Top cover for a computer box on an outdoor vehicle, 20 a year. The box is 162 mm wide and 232 mm long. Its front and back panels stand 192 mm high, its two sides 189 mm.

A fixed tube crosses 9 mm above the box near its rear end, so the cover has to go on from the front and be secured without reaching over it. The sides have M3 threads for it, 14 mm below the 192 mm level, at 60 and 85 mm before and behind mid-length.

On the front panel is a bow handle, 136 mm wide, standing out 36 mm; its upper edge is 27 mm below the top. Hands need that gap.

Rain should drip clear of the joints at front and back. The sealed computer inside tolerates damp, so no gasket is asked for. Branches may brush the cover.

Access from above is blocked, so the lid is a shallow channel that slides on from the front and is screwed from the sides. It is 5052-H32 sheet, 2.28 mm thick, laser-cut and bent twice. That thickness uses a quarter of the 9 mm under the tube.

The inside width is 163 mm, 1 mm more than the box. Lid and box are painted, and at the box's own 162 mm about 0.07 mm on each of the four rubbing faces would make the lid 0.3 mm too tight to slide on. The extra 1 mm leaves 0.7 mm of play after painting; the screws then draw the flanges in. The side flanges reach 26 mm down. Eight 3.4 mm holes meet the M3 threads, with 8 mm of sheet left below them. The bends have a 3 mm inside radius. They clear the box's sides, which end 3 mm lower, so the lid rests on the front and back panels.

At 240 mm long it overhangs the box by 4 mm at each end, so that water drips off beyond the joints. The front edge also bows out by 24 mm over the handle. This lip is flat, so it costs no further bend and leaves the hand gap open.

The part in CadQuery (millimetres):

```python
"""Box lid. Lies on its back here."""

import cadquery as cq

T2 = 2.28
CLEAR = {3: 3.4, 4: 4.5, 5: 5.5, 6: 6.6, 8: 9.0, 10: 10.5}
BOX = (162, 232, 192)
BOX_LID_H = 26
BOX_LID_PLAY = 1  # in the inside width, for paint and sliding
BOX_LID_SCREWS = [(y, BOX[2] - 14) for y in (-85, -60, 60, 85)]
BOX_LID_BOW = 24
HOOD_BEND = 3


def channel(width, length, height, bend):
    """A block that stands on its back, with both long lower edges rounded."""
    return (
        cq.Workplane("XY")
        .box(width, length, height, centered=(True, True, False))
        .edges("|Y and <Z")
        .fillet(bend)
    )


BOX_LID_W = BOX[0] + BOX_LID_PLAY + 2 * T2
BOX_LID_L = BOX[1] + 8

inside = channel(BOX_LID_W - 2 * T2, BOX_LID_L, BOX_LID_H - T2, HOOD_BEND).translate((0, 0, T2))
lid = channel(BOX_LID_W, BOX_LID_L, BOX_LID_H, HOOD_BEND + T2).cut(inside)

# the bowed lip over the handle
lip = (
    cq.Workplane("XY")
    .moveTo(BOX[0] / 2 - 2 * HOOD_BEND, -BOX_LID_L / 2)
    .threePointArc((0, -BOX_LID_L / 2 - BOX_LID_BOW), (2 * HOOD_BEND - BOX[0] / 2, -BOX_LID_L / 2))
    .close()
    .extrude(T2)
)
lid = lid.union(lip, clean=False)

holes = (
    cq.Workplane("YZ", origin=(BOX_LID_W / 2, 0, 0))
    .pushPoints([(y, BOX[2] + T2 - z) for y, z in BOX_LID_SCREWS])
    .circle(CLEAR[3] / 2)
    .extrude(-BOX_LID_W)
)

result = lid.cut(holes, clean=False)
```
